Every joint of our robot arm has a thin tube for wires along its axis. Its free end carries an encoder ring and needs steadying. Design the bracket that does this. z = 0 is the top of the encoder's circuit board.

- **Held by:** two posts, 72 mm apart, with the axis midway. Each has a Ø4.98 pin that stands 2 mm above the board and a thread for a countersunk M3 screw.
- **Holds:** a ball bearing 20 × 27 × 4 on the axis, from z = 0.5 to 4.5, entered from below. It must be true to the pins.
- **Wires:** a bundle up to 9 mm thick comes out of the tube's 14 mm bore. It must be tied here, and the tie must not creep off.
- **Room:** another board lies at z = 8.4 or higher, with a Ø21 hole in its middle. Farther than 16 mm from the axis, stay below z = 5.

Loads are small: the ring's run-out and tugs from twisting wires. Six to an arm make 3600 a year.

Six in each arm, all alike, justify a die-casting tool. A380 fills the thin post and arms well, and metal holds the bearing truer than plastic would when the joint is warm.

The bracket is a bar, 9 wide and 3.5 thick, with a Ø33 hub in the middle. Pads of 0.5 mm at both ends lift it off the board. The Ø5 holes for the pins, the pads and the Ø27.02 bearing seat are cut in one set-up, so the bearing is true to the posts. The 0.02 of play leaves room for adhesive. A lip of Ø25 above the seat stops the bearing.

The hub's boss narrows to Ø30, so it stays within 16 mm of the axis where it rises above z = 5.

For the wires, an arm reaches in over the bearing and carries a post of Ø3.2. The post stands up into the other board's hole. Its Ø5 head keeps the tie from creeping off upward, and the arm stops it below. Two slides in the tool form this post.

The tie pulls the wires against the arm's tip and the head's lower rim, where they rub as the joint turns. Sharp edges would wear through their insulation, so the arm's edges and this rim have a radius of 0.5 mm. Flash would do the same harm, so it is filed off each casting there.

CAD program (OpenSCAD, mm):

```openscad
// Tube bridge. Die-cast. Holds the bearing of the cable tube's end, and the headed post that the wires are tied to.
// Here z = 0 is the bar's underside, 0.5 above the top of the encoder's board

$fn = 96;
eps = 0.01;

GAP = 0.5;  // air between the bearing and the arm over it; also the inset of the arm's root and of the post's foot
FIT = 0.04;  // the bearing's bonded seat has half of this as play
DRAFT = 2;
TUBE_BEARING = [20, 27, 4];
ENCODER_CIRCLE = 72;
READER_POST_D = 8;
READER_PIN_D = 5;
BRIDGE_T = 3.5;
BRIDGE_W = 9;
BRIDGE_LIFT = 0.5;
BRIDGE_HUB_D = 33;
BRIDGE_BOSS_D = 30;
BRIDGE_BOSS_H = 5.5;
BRIDGE_LIP_D = 25;
BRIDGE_FILLET = 3;  // between the hub and the bar
// the tie lies between a bracket and a head
TIE_POST_R = 4.6;
TIE_POST_D = 3.2;
TIE_POST_Z = 6.5;
TIE_POST_H = 4;
TIE_HEAD_D = 5;
TIE_HEAD_T = 1.5;
TIE_HEAD_EDGE = 0.7;  // radius of the head's upper rim
TIE_EDGE = 0.5;  // radius of the arm's edges and the head's lower rim, which the wires rub on; flash is filed off there
SUNK_HEAD = 2.24;  // ISO 10642, in diameters

seat = TUBE_BEARING[1] + FIT / 2;
width = TUBE_BEARING[2];
lean = 2 * tan(2 * DRAFT);  // what a drafted diameter loses per unit of height
bracket = width + GAP;
head = TIE_POST_Z + TIE_POST_H;

module drafted(d, h) {
    cylinder(h = h, d1 = d, d2 = d - lean * h);
}

module at_ends() {
    for (side = [-1, 1])
        translate([side * ENCODER_CIRCLE / 2, 0, 0]) children();
}

// Fills the corners between the hub and one end of the bar
module web() {
    y = BRIDGE_W / 2 + BRIDGE_FILLET;
    x = sqrt(pow(BRIDGE_HUB_D / 2 + BRIDGE_FILLET, 2) - y * y);
    difference() {
        linear_extrude(BRIDGE_T) polygon([[0, 0], [x, -y], [x, y]]);
        for (side = [-1, 1])
            translate([x, side * y, -eps])
                cylinder(h = BRIDGE_T + 2 * eps,
                         d1 = 2 * BRIDGE_FILLET - lean * eps,
                         d2 = 2 * BRIDGE_FILLET + lean * (BRIDGE_T + eps));
    }
}

module bar() {
    hull() at_ends() drafted(BRIDGE_W, BRIDGE_T);
    drafted(BRIDGE_HUB_D, BRIDGE_T);
    web();
    mirror([1, 0, 0]) web();
    translate([0, 0, BRIDGE_T]) drafted(BRIDGE_BOSS_D, BRIDGE_BOSS_H - BRIDGE_T);
    at_ends() mirror([0, 0, 1]) drafted(READER_POST_D, BRIDGE_LIFT);
}

module bearing_seat() {
    rotate_extrude()
        polygon([
            [0, -eps], [seat / 2 + 0.3, -eps], [seat / 2 + 0.3, 0], [seat / 2, 0.3],
            [seat / 2, width], [BRIDGE_LIP_D / 2, width],
            [BRIDGE_LIP_D / 2, BRIDGE_BOSS_H + eps], [0, BRIDGE_BOSS_H + eps]
        ]);
}

module pin_hole() {
    sink = SUNK_HEAD * 3 / 2;
    translate([0, 0, -BRIDGE_LIFT - eps])
        cylinder(h = BRIDGE_T + BRIDGE_LIFT + 2 * eps, d = READER_PIN_D);
    translate([0, 0, BRIDGE_T - sink])
        cylinder(h = sink + eps, r1 = 0, r2 = sink + eps);
}

// One round end of the arm, with both rims rounded
module arm_end() {
    r = TIE_HEAD_D / 2 + 1;
    h = TIE_POST_Z - bracket;
    top = r - lean / 2 * h;
    translate([0, 0, bracket])
        rotate_extrude()
            intersection() {
                offset(r = TIE_EDGE) offset(delta = -TIE_EDGE)
                    polygon([[-r, 0], [r, 0], [top, h], [-top, h]]);
                translate([0, -eps]) square([r + eps, h + 2 * eps]);
            }
}

module arm() {
    r = TIE_HEAD_D / 2 + 1;
    hull()
        for (x = [TIE_POST_R + r, BRIDGE_BOSS_D / 2 - GAP - r])
            translate([x, 0, 0]) arm_end();
}

module tie_post() {
    translate([TIE_POST_R + TIE_POST_D / 2 + 0.2, 0, bracket + GAP])
        cylinder(h = head + TIE_EDGE - bracket - GAP, d = TIE_POST_D);
    translate([TIE_POST_R + TIE_HEAD_D / 2, 0, head])
        rotate_extrude()
            hull() {
                square([TIE_HEAD_D / 2 - TIE_HEAD_EDGE, TIE_HEAD_T]);
                translate([TIE_HEAD_D / 2 - TIE_EDGE, TIE_EDGE]) circle(TIE_EDGE);
                translate([TIE_HEAD_D / 2 - TIE_HEAD_EDGE, TIE_HEAD_T - TIE_HEAD_EDGE]) circle(TIE_HEAD_EDGE);
            }
}

union() {
    difference() {
        bar();
        bearing_seat();
        at_ends() pin_hole();
    }
    arm();
    tie_post();
}
```
